Closing the rear of a servo motor, this piece holds the fixed shaft bearing and carries the encoder. Take the frame's rear face as zero, positive to the rear. The frame is an 80 mm square with 14 mm corner notches and a 73.6 mm bore; potting inside it ends at -3.8 mm outside radius 26.2. Four M4 x 80 screws at (21.2, 35.7) and its quarter turns must seat at +3, with heads 7 mm wide and 4 high. The 35 x 11 mm bearing lies from -4 to +7; a plate ahead of it is pulled back with 1.5 kN by three M3 screws on a 43 mm circle. The bearing brings 150 N radially and 300 N rearward. An encoder cup seats at +9, with a 25.9 mm pilot and three M3 screws on the same circle, midway between those. A cover with a 72.4 mm bore seats at +7 and takes four M4 screws at (-21.2, 35.7) and quarter turns. Both housing joints must be watertight. The frame is earthed, and its bare rear face must earth this piece. Yearly need: 40,000.

Six screw bosses, two registers and a bearing seat on one thin plate call for a die casting, here in A380, painted and only then turned on both sides: the bearing seat and registers keep their fits, and the face on the frame stays bare to earth the piece. The plate is 3 mm thick between hub and registers, stiffened by six ribs 2.5 mm wide and 2 mm high.

The bearing's hub ends 0.2 mm short of the ring, so the clamping plate bears on the ring and not on the hub. The seat's floor is 2 mm thick. Clamp and thrust together shear it with 1800 / (3.14 x 35 x 2) = 8 MPa, which is low for this alloy.

The six bosses alternate: three clear holes for the clamp's screws, three M3 threads for the encoder. Pockets open to the outside let the M4 heads drop to their seats and end level with the cover's joint. Each register has an O-ring groove: 0.8 mm deep to the bore for a 1 mm cord, and 1.2 mm for a 1.5 mm cord.

The part in CadQuery (millimetres):

```python
"""Rear bracket, drawn as seen from behind with y up. z runs to the rear, and the frame's rear face is at z = 79."""

import cadquery as cq
from math import cos, hypot, radians, sin, tan

FRAME_END = 79
BRACKET_END = 86
SQUARE = 80
MOUNT_PCD = 90
NOTCH, EDGE_R = 26, 3
NOTCH_R = MOUNT_PCD / 2 * cos(radians(45)) - NOTCH      # concentric with the mounting hole
SCREW_X, SCREW_Y = 21.2, 35.7                           # tie screws at +x, cover screws at -x
TIE_SEAT = 82
TIE_ROOM = 3.9
M4_CLEAR = 4.5
M3_CLEAR = 3.4
STOCK, DRAFT_OUT, DRAFT_IN, CAST_R = 0.5, 1.5, 3, 0.6   # machining stock, draft and root radius
LEAD_IN = 0.4
SLIP = 0.04
REAR_BORE_D = 73.6
REAR_REGISTER_END, REAR_REGISTER_ID, REAR_SEAL_D, REAR_SEAL_Z = 75.5, 69.2, 72, 77.2
SEAL_GROOVE = 1.3
COVER_BORE_D, COVER_REGISTER_END, COVER_REGISTER_ID = 72.4, 90, 66.4
COVER_SEAL_D = 70
COVER_SEAL_Z = 88
COVER_GROOVE = 2
B6202 = (15, 35, 11, 21.4)
REAR_BEARING_Z = 75
REAR_HUB_D, REAR_WEB_Z, HUB_FACE, HUB_HOLE_D = 42, 83, 88, 26
HUB_END = REAR_BEARING_Z + 0.2                          # even the narrowest ring stands proud, so the retainer clamps it
HUB_PCD, HUB_BOSS_D, RIB_T, RIB_Z = 43, 8, 2.5, 81
RETAINER_ANGLES, CARRIER_ANGLES = (60, 180, 300), (0, 120, 240)


def slope(angle):
    return tan(radians(angle))


def polar(r, angle):
    return r * cos(radians(angle)), r * sin(radians(angle))


def quarters(x, y):
    """The point and its three images a quarter turn apart."""
    return [(x, y), (-y, x), (-x, -y), (y, -x)]


def level(z):
    return cq.Workplane("XY", origin=(0, 0, z))


def shape(*corners):
    """A flat outline through corners (x, y) or (x, y, radius)."""
    points = [c[:2] for c in corners]
    flat = cq.Sketch().polygon(points + points[:1])
    for x, y, radius in (c for c in corners if len(c) == 3):
        flat = flat.reset().vertices(cq.selectors.NearestToPointSelector((x, y, 0))).fillet(radius)
    return flat.reset()


def section(*corners):
    """Half a section (radius, z), revolved about z."""
    return cq.Workplane("XZ").placeSketch(shape(*corners)).revolve(360, (0, 0, 0), (0, 1, 0))


TIE_SPOTS, COVER_SPOTS = quarters(SCREW_X, SCREW_Y), quarters(-SCREW_X, SCREW_Y)
REAR_BEARING_END = REAR_BEARING_Z + B6202[2]


def body_outline():
    """The square with a notch at each corner for the mounting screws."""
    corners = []
    for (a, b, c) in zip(quarters(SQUARE / 2, NOTCH), quarters(NOTCH, NOTCH), quarters(NOTCH, SQUARE / 2)):
        corners += [(*a, EDGE_R), (*b, NOTCH_R), (*c, EDGE_R)]
    return shape(*corners)


def tie_room():
    """The room round a tie screw's head, open to the outside."""
    left, reach = SCREW_X - TIE_ROOM, 12
    low = SCREW_Y - TIE_ROOM * slope(35)
    return shape((left, low + reach), (left, low, TIE_ROOM), (left + reach, low - reach * slope(20)), (left + reach, low + reach))


def register(face, end, d, seal_d, seal_z, groove):
    """The turned contour of a register with its O-ring groove, from its root on a face to its end."""
    way = 1 if end > face else -1
    near, far = seal_z - way * groove / 2, seal_z + way * groove / 2
    return [(d / 2, face), (d / 2, near), (seal_d / 2, near), (seal_d / 2, far), (d / 2, far),
            (d / 2, end - way * LEAD_IN), (d / 2 - LEAD_IN, end)]


def disc(r, x=0, y=0):
    return cq.Face.makeFromWires(cq.Wire.makeCircle(r, cq.Vector(x, y, 0), cq.Vector(0, 0, 1)))


def hub_outline(grow=0.0):
    """The rear bearing's hub with six screw bosses."""
    bosses = [disc(HUB_BOSS_D / 2 + grow, *polar(HUB_PCD / 2, a)) for a in range(0, 360, 60)]
    hub = disc(REAR_HUB_D / 2 + grow).fuse(*bosses).clean().Faces()[0]
    return hub.fillet2D(2, [v for v in hub.Vertices() if hypot(v.X, v.Y) < REAR_HUB_D / 2 + grow + 0.01])


def rear_casting():
    """The rear bracket as it leaves the die, parted at the plate's front edge."""
    front, back = FRAME_END - STOCK, BRACKET_END + STOCK
    nose, rim, hub_nose = REAR_REGISTER_END - STOCK, COVER_REGISTER_END + STOCK, HUB_END - STOCK
    inner, outer = REAR_REGISTER_ID / 2, REAR_BORE_D / 2 + STOCK
    lean = (REAR_WEB_Z - nose) * slope(DRAFT_IN)
    casting = level(front).placeSketch(body_outline()).extrude(back - front, taper=DRAFT_OUT)
    room = level(TIE_SEAT).placeSketch(tie_room()).extrude(back - TIE_SEAT, taper=-DRAFT_IN)
    for turn in range(0, 360, 90):
        casting = casting.cut(room.rotate((0, 0, 0), (0, 0, 1), turn))
    # register for the frame
    casting = casting.union(section((0, nose), (outer, nose), (outer + 0.2, front), (0, front)))
    casting = casting.cut(section((0, nose), (inner, nose), (inner - lean, REAR_WEB_Z, 1.5), (0, REAR_WEB_Z)))
    # register for the cover
    outer = COVER_BORE_D / 2 + STOCK
    casting = casting.union(section((0, BRACKET_END), (outer + 0.2, BRACKET_END), (outer, rim), (0, rim)))
    casting = casting.cut(section((0, BRACKET_END), (COVER_REGISTER_ID / 2 - 0.3, BRACKET_END, CAST_R), (COVER_REGISTER_ID / 2, rim), (0, rim)))
    # bearing hub and ribs
    depth = REAR_WEB_Z - hub_nose
    hub = hub_outline(depth * slope(DRAFT_IN) / 2)
    lower = cq.Workplane(obj=cq.Solid.extrudeLinear(hub, cq.Vector(0, 0, depth), DRAFT_IN))
    upper = cq.Workplane(obj=cq.Solid.extrudeLinear(hub, cq.Vector(0, 0, HUB_FACE + STOCK - BRACKET_END), DRAFT_IN))
    casting = casting.union(lower.rotate((0, 0, 0), (1, 0, 0), 180).translate((0, 0, REAR_WEB_Z)))
    casting = casting.union(upper.translate((0, 0, BRACKET_END)))
    reach = HUB_PCD / 2 + HUB_BOSS_D / 2 + 1.5
    roots = cq.selectors.BoxSelector((-reach, -reach, REAR_WEB_Z - 0.1), (reach, reach, BRACKET_END + 0.1), boundingbox=True)
    casting = casting.edges(roots).fillet(CAST_R)
    ribs = (
        cq.Workplane(cq.Plane(origin=(0, 0, REAR_WEB_Z), xDir=(1, 0, 0), normal=(0, 0, -1)))
        .polarArray((HUB_PCD / 2 + inner + 1) / 2, 0, 360, 6)
        .rect(inner + 1 - HUB_PCD / 2, RIB_T)
        .extrude(REAR_WEB_Z - RIB_Z, taper=5)
    )
    casting = casting.union(ribs)
    # cored bearing seat and shaft hole
    seat, hole, floor = B6202[1] / 2 - 0.25, HUB_HOLE_D / 2 - 0.3, REAR_BEARING_END - STOCK
    return casting.cut(section((0, hub_nose), (seat, hub_nose), (seat - 0.55, floor, 0.8), (hole, floor), (hole - 0.2, HUB_FACE + STOCK), (0, HUB_FACE + STOCK)))


def rear_seat_contour():
    r = (B6202[1] + 0.01) / 2                           # H6
    return [(r + LEAD_IN, HUB_END), (r, HUB_END + LEAD_IN), (r, REAR_BEARING_END), (HUB_HOLE_D / 2, REAR_BEARING_END)]


near, far, mid = 70, 95, COVER_REGISTER_ID / 2 - 0.3
bracket = rear_casting()
rim = register(FRAME_END, REAR_REGISTER_END, REAR_BORE_D - SLIP, REAR_SEAL_D, REAR_SEAL_Z, SEAL_GROOVE)
bracket = bracket.cut(section((SQUARE, FRAME_END), *rim, (mid, REAR_REGISTER_END), (mid, HUB_END), *rear_seat_contour(),
                              (HUB_HOLE_D / 2, far), (0, far), (0, near), (SQUARE, near)))
rim = register(BRACKET_END, COVER_REGISTER_END, COVER_BORE_D - 0.2, COVER_SEAL_D, COVER_SEAL_Z, COVER_GROOVE)
bracket = bracket.cut(section((SQUARE, BRACKET_END), *rim, (mid, COVER_REGISTER_END), (mid, HUB_FACE), (0, HUB_FACE), (0, far), (SQUARE, far)))
bracket = (
    bracket.copyWorkplane(level(HUB_FACE))
    .pushPoints(TIE_SPOTS).hole(M4_CLEAR)
    .pushPoints(COVER_SPOTS).hole(4)                    # M4
    .pushPoints([polar(HUB_PCD / 2, a) for a in RETAINER_ANGLES]).hole(M3_CLEAR)
    .pushPoints([polar(HUB_PCD / 2, a) for a in CARRIER_ANGLES]).hole(3)    # M3
)

result = bracket
```
